Two folding blades turn on posts of a propeller hub. This part closes the hub from above and keeps the blades on. Its underside is z = 0 and the shaft's axis is the origin.

The posts are 8 mm across, stand at x = ±19, end at z = 0 and are tapped M4. Two M3 screws at y = ±9 pass down through the hub into the motor. Round each post a nylon washer, 16 mm across, rubs against the underside of this part; it needs backing over its full face. A spring below each blade pushes up with about 40 N, and the blade's lift adds 25 N. The rotor reaches 5,100 rpm. More than 15 mm to either side of the line through the posts, the folding blades may rise into the space, so stay inside that. 30,000 a year.

It is a flat plate that holds about 65 N at each end, is wanted 30,000 times a year and has to be balanced. A stamping in 2 mm 6061-T6 does this: the holes are pierced first and the outline is blanked at the next station, so both keep their places.

The outline is a lozenge, 54 mm long and 26 mm wide. Its ends have an 8 mm radius about the posts, which backs the 16 mm washers exactly. Straight flanks run from there to a 13 mm radius at the centre, inside the 15 mm limit.

The holes are 4.5 mm for the M4 screws and 3.4 mm for the M3, with 8 mm at the centre. The metal outside the M3 holes is 2.3 mm wide, more than the sheet's thickness, so it pierces cleanly. The part is tumbled to remove burrs, then anodised.

The part in CadQuery (millimetres):

```python
"""Hub strap."""

import cadquery as cq

CLEAR = {3: 3.4, 4: 4.5}
BELL_HUB_D = 26
SHAFT_HEAD_D = 8
BLADE_PIVOT_R = 19
HUB_END_R = 8
HUB_SCREW_R = 9
STRAP_T = 2


def both_sides(point):
    return [(point[0], -point[1]), point]


HUB_HOLES = both_sides((0, HUB_SCREW_R))
BLADE_HOLES = [(BLADE_PIVOT_R, 0), (-BLADE_PIVOT_R, 0)]
STRAP_HOLES = {SHAFT_HEAD_D: [(0, 0)], CLEAR[3]: HUB_HOLES, CLEAR[4]: BLADE_HOLES}


def hub_plate(thickness):
    """A lozenge round the centre boss and both blade pivots."""
    lean = (BELL_HUB_D / 2 - HUB_END_R) / BLADE_PIVOT_R
    x, y = BELL_HUB_D / 2 / lean, BELL_HUB_D / 2 / (1 - lean ** 2) ** 0.5
    return (
        cq.Workplane("XY")
        .polyline([(x, 0), (0, y), (-x, 0), (0, -y)])
        .close()
        .extrude(thickness)
        .edges("|Z and (<X or >X)")
        .fillet(HUB_END_R)
        .edges("|Z and (<Y or >Y)")
        .fillet(BELL_HUB_D / 2)
    )


part = hub_plate(STRAP_T)
for d, points in STRAP_HOLES.items():
    part = part.faces(">Z").workplane(origin=(0, 0, STRAP_T)).pushPoints(points).hole(d)

result = part
```
